Two small shafts, a motor's and its encoder's, must turn together without backlash although they may be slightly out of line. Each carries a steel hub with two opposite wings: 5 mm wide, 23 mm across the tips, 3 mm thick, on a boss that reaches to radius 8 mm. The two hubs stand at right angles to each other, and their facing sides are 4.6 mm apart. That distance may shrink by 0.5 mm from motor to motor.

Design the piece that joins them. Between the motor's bearing and the encoder there is 14.6 mm of length, and the piece is put in through a 33 mm hole. The encoder is then fitted blind, with its hub up to 6 degrees off. It runs at 2000 rpm and about 100 °C, with grease on the wings, and carries less than 0.05 N m. Moving the air under the encoder would help it. 20,000 a year.

I join the hubs with a floating ring that has a slot across each end, the two at right angles. Each hub can slide in its slot, so a sideways error does no harm. It is injection moulded in PPS with 40% glass, which stays stiff at 100 °C.

The ring is 24 mm outside, 17 mm in the bore and 12 mm long. The bore clears the hubs' bosses. The slots are 4 mm deep and leave 0.3 mm of end play at each hub, 0.6 mm together, which covers the 0.5 mm variation.

Moulding alone would not hold the slots closely enough, so they are milled to 4.97 mm and grip the 5 mm wings lightly. Each mouth widens by 1.2 mm a side: at the wing's tip, 6 degrees is 11.5 × sin 6° = 1.2 mm, so the lead-in catches the hub.

Four small vanes, 31 mm across, stir the air and still pass the 33 mm hole.

The part in CadQuery (millimetres):

```python
"""Coupling centre."""

from math import radians, tan
import cadquery as cq

WING_W = 5
COUPLING_D = 24
COUPLING_BORE = 17
COUPLING_L = 12
COUPLING_SLOT, COUPLING_LEAD = 4, (1.2, 1)  # depth of a slot; width and depth of its lead-in, which catches a hub that is 6 degrees off
COUPLING_GRIP = 0.03  # milled slots on ground wings slide greased; in glass-filled PPS half of this grip is left at 110 C
VANE_SPAN, VANE_T, VANE_L = 31, 1.5, 4


def slope(angle):
    return tan(radians(angle))


stock = 0

outer, inner, half = COUPLING_D / 2, COUPLING_BORE / 2, COUPLING_L / 2
lean, flank, (wide, deep) = half * slope(1), (WING_W - COUPLING_GRIP) / 2, COUPLING_LEAD
slot = [(flank + wide, half), (flank - stock, half - deep - stock * deep / wide), (flank - stock, half - COUPLING_SLOT + stock)]
slot += [(-x, z) for x, z in slot[::-1]]

ring = (
    cq.Workplane("XZ")
    .polyline([(inner + lean, -half), (outer - lean, -half), (outer, 0), (outer - lean, half), (inner + lean, half), (inner, 0)])
    .close()
    .revolve(360, (0, 0, 0), (0, 1, 0))
)
vanes = (
    cq.Workplane("XY")
    .polarArray((outer - 1 + VANE_SPAN / 2) / 2, 45, 360, 4)
    .box(VANE_SPAN / 2 - outer + 1, VANE_T, VANE_L)
)
top_slot = cq.Workplane("XZ").polyline(slot).close().extrude(outer + 1, both=True)
bottom_slot = cq.Workplane("YZ").polyline([(y, -z) for y, z in slot]).close().extrude(outer + 1, both=True)

result = ring.union(vanes).cut(top_slot).cut(bottom_slot)
```
